A lamp on the flight board of a small quadcopter must be seen from above, through the canopy. This part brings its light out and fills the hole.

Datum: lamp axis; x outward, y rearward, z up from the floor.

- Canopy opening: four corners at (-1.7, -1.7), (1.5, -0.7), (1.8, 1.6) and (-1.8, 0.9), rounded 0.5.
- Canopy there: flat seat on its underside at z 21.0; outer surface, gently curved, at about z 22.6.
- Flight board: top at z 17.0; the space up to z 18 belongs to the lamp.
- It goes in from below, before the canopy is fitted, and must not be pushed out through the roof by a finger from inside or fall in when pressed from outside.
- Knocks and skin oil are normal.
- 100,000 a year.

Light has to cross 3 mm between lamp and canopy, so pane and light guide are one clear piece. Polycarbonate is clear and takes knocks better than acrylic; moulding forms the whole shape in a two-plate tool.

The pane follows the opening with a gap of 0.1 mm all round for cement, and its top continues the canopy's curve. Below it a flange, 2.8 x 4.4 x 1.0 mm, stands out at least 0.6 mm fore and aft. It bears on the seat at z 21.0, so the window can't pass out through the roof. Against a press from outside the cement holds it.

From the flange a round guide, 1.5 mm thick with 1° of draft, runs down to z 18.1, just above the lamp's space.

CAD program (build123d, mm):

```python
"""Window left. The pane, a flange fore and aft, and a light guide down to the lamp.

Here x and y start at the middle of the craft, so the lamp's axis stands at FRONT_LAMP; z is up from the floor.
"""

import functools
import math
from build123d import *

DRAFT = 1.0
CANOPY_CROWN = (16, ((-30, 22.1, 19.6), (-22, 23.4, 20.3), (-14, 24.6, 20.7), (-6, 25.2, 20.8), (4, 24.9, 20.8), (16, 24.2, 20.9), (31, 23.4, 20.8)))
CEMENT = 0.1
FRONT_LAMP = (9.2, -20.4)
FRONT_WINDOW = [(-1.7, -1.7), (1.5, -0.7), (1.8, 1.6), (-1.8, 0.9)]
FRONT_FLANGE = (2.8, 4.4, 1.0)
FRONT_WINDOW_SEAT = 21.0
GUIDE_END = 18.1
GUIDE_D = 1.5


def block(x, y, z, draft=0.0):
    """A box between pairs of coordinates; with draft it narrows from the first z to the second."""
    with BuildPart() as body:
        with BuildSketch(Plane.XY.offset(z[0])):
            with Locations((sum(x) / 2, sum(y) / 2)):
                Rectangle(abs(x[1] - x[0]), abs(y[1] - y[0]))
        extrude(amount=z[1] - z[0], taper=draft)
    return body.part


def peg(at, d, z0, z1, draft=0.0):
    """A round pin or hole, d across at z0; with draft it narrows toward z1."""
    base = Plane((*at, z0), z_dir=(0, 0, z1 - z0))
    high = abs(z1 - z0)
    return Solid.make_cone(d / 2, d / 2 - high * math.tan(math.radians(draft)), high, base) if draft else Solid.make_cylinder(d / 2, high, base)


@functools.cache
def crown(shape, drop=0.0):
    """All that lies under a doubly curved roof."""
    reach, rows = shape
    with BuildPart() as body:
        for y, middle, side in rows:
            with BuildSketch(Plane.XZ.offset(-y)):
                with BuildLine():
                    ThreePointArc((reach, side - drop), (0, middle - drop), (-reach, side - drop))
                    Polyline((-reach, side - drop), (-reach, 12), (reach, 12), (reach, side - drop))
                make_face()
        loft()
    return body.part


def front_window_plug(z0, z1, grow=0.0):
    with BuildPart() as plug:
        with BuildSketch(Plane((*FRONT_LAMP, z0))) as pane:
            Polygon(*FRONT_WINDOW, align=None)
            fillet(pane.vertices(), 0.5)
            offset(amount=grow)
        extrude(amount=z1 - z0)
    return plug.part


def flange(at, size, seat):
    return block(*((c - s / 2, c + s / 2) for c, s in zip(at, size)), (seat, seat - size[2]))


with BuildPart() as window:
    add(front_window_plug(FRONT_WINDOW_SEAT, 25, -CEMENT))
    add(crown(CANOPY_CROWN), mode=Mode.INTERSECT)
    add(flange(FRONT_LAMP, FRONT_FLANGE, FRONT_WINDOW_SEAT))
    add(peg(FRONT_LAMP, GUIDE_D, FRONT_WINDOW_SEAT - 1, GUIDE_END, DRAFT))

result = window.part
```
